- One small bracket for two jobs on a robot, six per machine, 4,800 a year.
- Datum: the line where the planes of the two things it joins meet, square to each other.
- Job 1, four places: a level deck has an M4 thread 20 from that line. A flat strap hangs upright from the lid, and an M4 screw comes through it 15 above the deck. The lid with its screen weighs about 2 kg.
- Job 2, two places: it joins the inside of an ABS front cover, bowed at radius 997, to a level steel plate. Nothing may show on the cover's outside. An M4 screw comes through the plate 15 from the cover.
- No spanner reaches the far end of the screws that come through strap and plate.
- Dry, inside the shell.

Both jobs need the same thing: a face to fix down, and a thread in a second face square to it. A plain angle in 2 mm 5052 covers them, laser-cut and folded once.

The foot is 30 mm long and 24 mm wide. It has a 4.5 mm hole 20 mm from the heel for the deck screw. On the cover the same foot is the glue face; over 24 mm a radius of 997 mm departs from flat by less than 0.1 mm, which the glue fills.

The upright is 23 mm high. A 5.4 mm hole at 15 mm takes an M4 clinch nut, because nobody can hold a loose nut behind it. That hole is drilled after folding, which ties its height to the finished heel. The outer corners are rounded by 3 mm.

The model, in FreeCAD:

```python
"""Panel mount."""

import math
import FreeCAD as App
import Part
from FreeCAD import Vector

MOUNT_W = 24
MOUNT_LEGS = (30, 23)
MOUNT_HOLES = (20, 15)
BRACKET_T = 2
CLEAR = {3: 3.4, 4: 4.5, 5: 5.5, 6: 6.6, 10: 10.5}
CLINCH = {3: (4.2, 6.3, 1.5), 4: (5.4, 7.9, 2), 5: (6.4, 8.7, 2)}  # hole, body, height


def folded(foot, upright, t, y):
    """The section of a sheet that is bent at a radius of one thickness."""
    r = 2 * t
    c = math.sqrt(0.5)

    def bend(radius):
        return Vector(-r + radius * c, y, r - radius * c)

    heel = Part.Arc(Vector(-r, y, 0), bend(r), Vector(0, y, r))
    inside = Part.Arc(Vector(-t, y, r), bend(t), Vector(-r, y, t))
    edges = [
        Part.LineSegment(Vector(-foot, y, 0), Vector(-r, y, 0)).toShape(),
        heel.toShape(),
        Part.makePolygon([Vector(0, y, r), Vector(0, y, upright), Vector(-t, y, upright), Vector(-t, y, r)]).Edges,
        inside.toShape(),
        Part.makePolygon([Vector(-r, y, t), Vector(-foot, y, t), Vector(-foot, y, 0)]).Edges,
    ]
    flat = []
    for e in edges:
        flat += e if isinstance(e, list) else [e]
    return Part.Face(Part.Wire(flat))


def angle_bracket(foot, upright, width):
    """An angle with its heel on the y axis, its foot along -x and its upright along +z."""
    angle = folded(foot, upright, BRACKET_T, -width / 2).extrude(Vector(0, width, 0))
    corners = []
    for e in angle.Edges:
        mid = e.CenterOfMass
        at_side = abs(abs(mid.y) - width / 2) < 1e-4
        at_end = abs(mid.x + foot) < 1e-4 or abs(mid.z - upright) < 1e-4
        if at_side and at_end:
            corners.append(e)
    return angle.makeFillet(3, corners)


mount = angle_bracket(*MOUNT_LEGS, MOUNT_W)
foot_hole = Part.makeCylinder(CLEAR[4] / 2, 6, Vector(-MOUNT_HOLES[0], 0, -3))
clinch_hole = Part.makeCylinder(CLINCH[4][0] / 2, 6, Vector(-3, 0, MOUNT_HOLES[1]), Vector(1, 0, 0))

result = mount.cut([foot_hole, clinch_hole])
Part.show(result)
```
